This part holds a removable skeg under an inflatable hull. The hull is a cylinder of 230 mm radius. Along its keel runs a wear strip 70 mm wide and 0.9 mm thick, which covers the cloth's seam; its underside on the centreline is the datum.

The skeg is a plate 8 mm thick. Its upper edge is 236 mm long and 20 mm of its height may be gripped. Two holes for M6 cross that zone, 160 mm apart and at mid-height. Below it the blade reaches down another 130 mm.

On the shore a skeg can carry half of the laden boat, 880 N upward, and be dragged sideways with 265 N at its tip. The skeg must come off for packing. The hull's cloth must not be pierced. Fresh and salt water, sand and sun. Quantity: 20 a year.

The cloth can only be glued, so the sideways pull has to be spread. It acts about 156 mm below the cloth and gives 41 N m. A foot 296 × 120 mm brings that down to 41,300 / (296 × 120² / 6) = 0.06 MPa at its edges.

The foot follows the hull's radius. A recess 72 mm wide lets it sit over the wear strip and still reach 24 mm of bare cloth on each side, so it doesn't hang from the strip alone. It is 3 mm thick over the strip, and its corners are rounded to 30 mm.

Under it stands a block 280 × 42 × 26 mm with round ends. Its slot, 236.6 × 8.4 × 20 mm, takes the skeg with a little play and leaves 16.8 mm of wall on each side. Two 6.6 mm cross holes take the bolts. The curved foot and blind slot suit printing in PA12 powder, and twenty a year don't justify a mould.

The model, in build123d:

```python
"""Skeg base. z = 0 is the underside of the keel strip."""

from build123d import *

CLEAR = {3: 3.4, 4: 4.5, 5: 5.5, 6: 6.6, 8: 8.5, 10: 10.5}  # clearance holes
HULL_R = 230
SKIN = 0.9
KEEL_HALF = 35
SKEG_T = 8
SKEG_ROOT = 236
SKEG_TANG = 20
SKEG_BASE, SKEG_FOOT = (280, 42, 26), (296, 120, 3)  # its foot reaches past the wear strip to both sides of the keel seam
SKEG_BOLTS = (-80, 80)
UP = (Align.CENTER, Align.CENTER, Align.MIN)
X, Y, Z = Vector(1, 0, 0), Vector(0, 1, 0), Vector(0, 0, 1)


def at(point, z_dir=Z, x_dir=None):
    return Plane(origin=point, z_dir=z_dir, x_dir=x_dir).location


def boss(d, start, end, mode=Mode.ADD):
    """A cylinder along z of each current location."""
    with Locations((0, 0, min(start, end))):
        Cylinder(d / 2, abs(end - start), align=UP, mode=mode)


def bore(d, start, end):
    boss(d, start, end, Mode.SUBTRACT)


def block(xs, ys, zs, mode=Mode.ADD):
    with Locations((min(xs), min(ys), min(zs))):
        Box(abs(xs[1] - xs[0]), abs(ys[1] - ys[0]), abs(zs[1] - zs[0]), align=Align.MIN, mode=mode)


(length, width, height), (foot_l, foot_w, foot_t), axis = SKEG_BASE, SKEG_FOOT, at((0, 0, HULL_R + SKIN), X)
with BuildPart() as foot:
    with BuildSketch(Plane.XY.offset(-height)):
        RectangleRounded(foot_l, foot_w, 30)
    extrude(amount=2 * height)
    with Locations(axis):
        boss(2 * (HULL_R + SKIN + foot_t), -foot_l, foot_l, Mode.INTERSECT)
with BuildPart() as strip:
    with Locations(axis):
        boss(2 * (HULL_R + SKIN), -foot_l, foot_l)
    block((-foot_l, foot_l), (-KEEL_HALF - 1, KEEL_HALF + 1), (-height, height), Mode.INTERSECT)
with BuildPart() as base:
    with BuildSketch(Plane.XY.offset(-height)):
        SlotOverall(length, width)
    extrude(amount=height + 5)
    fillet(base.faces().sort_by(Axis.Z)[0].edges(), 5)
    add(foot.part)
    add(strip.part, mode=Mode.SUBTRACT)
    with Locations(axis):
        bore(2 * HULL_R, -foot_l, foot_l)
    block((-SKEG_ROOT / 2 - 0.3, SKEG_ROOT / 2 + 0.3), (-SKEG_T / 2 - 0.2, SKEG_T / 2 + 0.2), (-height, SKEG_TANG - height), Mode.SUBTRACT)
    with Locations(*(at((x, 0, SKEG_TANG / 2 - height), Y) for x in SKEG_BOLTS)):
        bore(CLEAR[6], -width, width)

result = base.part
```
